Each end of a gripper finger's foot needs a plate that keeps two rows of loose 3 mm balls from rolling out, so 40,000 are wanted a year. Measure from the point midway between the rows on the foot's end face. The ball centres lie 6.15 mm to either side. The face itself is 12 mm wide and runs from 3.2 mm above to 3.5 mm below. It has two M2 threads for the plate's screws, level with the datum and 2.3 mm to either side. The plate travels with the foot through a channel 13 mm wide, whose walls have ball grooves of about 1.5 mm radius at the same height. On the centre line a fixed 3 mm pin hangs down to 2.4 mm above the datum, and the plate must pass under it. Between two closed fingers only 2.6 mm is free for each plate and its fixings.

The plate only holds back balls, so it can be thin. I stamp it from 0.5 mm 304 strip in a progressive die, then tumble and passivate it. At 40,000 a year the die is well used.

- Two ears, 2.2 mm high, reach out to 7.25 mm. They block the 3 mm balls, yet run inside the guide's grooves with about 0.4 mm all round.
- The middle is 11.4 × 4 mm. A waist narrows it to 3.4 mm, so its edge passes 0.7 mm under the pin.
- The waist is cut on both edges. The plate can then be fitted either way up, and one shape serves all four places.
- Two 2.2 mm holes, 4.6 mm apart, take M2 screws. Plate and 1.6 mm heads stand 2.1 mm off the foot, within the 2.6 mm free.

CAD program (FreeCAD, mm):

```python
"""Stopper. Plate on each end of a finger's foot; its ears close the two tracks. It lies flat, ears along x."""

import FreeCAD as App
import Part
from FreeCAD import Vector

TRACK_Y = 6.15
POST_T = 12
STOPPER_W, STOPPER_H, STOPPER_T, STOPPER_EAR, STOPPER_R = 11.4, 4, 0.5, 2.2, 0.4
WAIST_H, WAIST_W, WAIST_MOUTH = 3.4, 3, 4.2  # the stopper's waist passes under the dowel's tip, either way up
STOPPER_SCREW_Y = 2.3
STOPPER_HOLE = 2.2
SIDES = (1, -1)

up = Vector(0, 0, STOPPER_T)

plate = Part.makeBox(STOPPER_W, STOPPER_H, STOPPER_T, Vector(-STOPPER_W / 2, -STOPPER_H / 2, 0))

r = STOPPER_EAR / 2
ears = Part.Face(Part.Wire([
    Part.LineSegment(Vector(-TRACK_Y, -r, 0), Vector(TRACK_Y, -r, 0)).toShape(),
    Part.Arc(Vector(TRACK_Y, -r, 0), Vector(TRACK_Y + r, 0, 0), Vector(TRACK_Y, r, 0)).toShape(),
    Part.LineSegment(Vector(TRACK_Y, r, 0), Vector(-TRACK_Y, r, 0)).toShape(),
    Part.Arc(Vector(-TRACK_Y, r, 0), Vector(-TRACK_Y - r, 0, 0), Vector(-TRACK_Y, -r, 0)).toShape(),
])).extrude(up)

waist = Part.Face(Part.makePolygon([
    Vector(-WAIST_W / 2, WAIST_H / 2, 0),
    Vector(WAIST_W / 2, WAIST_H / 2, 0),
    Vector(WAIST_MOUTH / 2, STOPPER_H / 2, 0),
    Vector(-WAIST_MOUTH / 2, STOPPER_H / 2, 0),
    Vector(-WAIST_W / 2, WAIST_H / 2, 0),
])).extrude(up)

stopper = plate.fuse(ears).removeSplitter()
for angle in (0, 180):  # waist
    stopper = stopper.cut(waist.rotated(Vector(0, 0, 0), Vector(0, 0, 1), angle))

corners = [e for e in stopper.Edges
           if e.BoundBox.ZLength > STOPPER_T / 2 and abs(e.CenterOfMass.x) < POST_T / 2]
stopper = stopper.makeFillet(STOPPER_R, corners)

for j in SIDES:
    stopper = stopper.cut(Part.makeCylinder(STOPPER_HOLE / 2, STOPPER_T, Vector(j * STOPPER_SCREW_Y, 0, 0)))

result = stopper
Part.show(result)
```
